The hoist shaft on top of a palletizer's column runs through a gearbox whose axis lies 130.2 mm above the cap plate. At each end it has a pillow block with its axis only 49.2 mm above its own foot. The blocks must be raised to the gearbox's height, with about 1 mm left for a shim picked at assembly. Each foot is 54 mm wide and held by two M16 bolts, 137 mm apart, that reach down into threads in the cap. Chains, arm and counterweight load each bolt position with about 1.2 kN downward. Forty-eight a year, four to a machine.

The height follows from the neighbours: 130.2 less 49.2 less the 1 mm shim leaves 80 mm. I put one separate block under each bolt, not a long rail under each foot, because four short pieces can be shimmed one by one to bring the shaft into line with the gearbox.

Each is 50 mm square bar in S235, sawn a little long and milled at both ends to 80 mm, with a 17.5 mm hole from end to end for the M16 bolt. The bolt clamps foot, shim and stool to the cap in one stack, so the stool needs no weld or thread of its own. The square stays within the foot's width of 54 mm. Stress is no concern: on 2260 mm² the load's 1.2 kN makes about 0.5 MPa, and even a fully tightened bolt's 115 kN only about 51. The section gives a broad base that doesn't rock, provided that its ends are parallel within 0.05 mm. That is why they are milled: a flat shim makes up height, but under a slanting saw cut the bolt would pull the cast foot down on one edge. The shims take up what error is left in height.

The part in CadQuery (millimetres):

```python
"""Bearing stool."""

import cadquery as cq

CLEAR = {4: 4.5, 5: 5.5, 6: 6.6, 8: 9, 10: 11, 12: 13.5, 16: 17.5, 20: 22}
STOOL, STOOL_H = 50, 80

result = (
    cq.Workplane("XY")
    .rect(STOOL, STOOL)
    .circle(CLEAR[16] / 2)
    .extrude(STOOL_H)
)
```
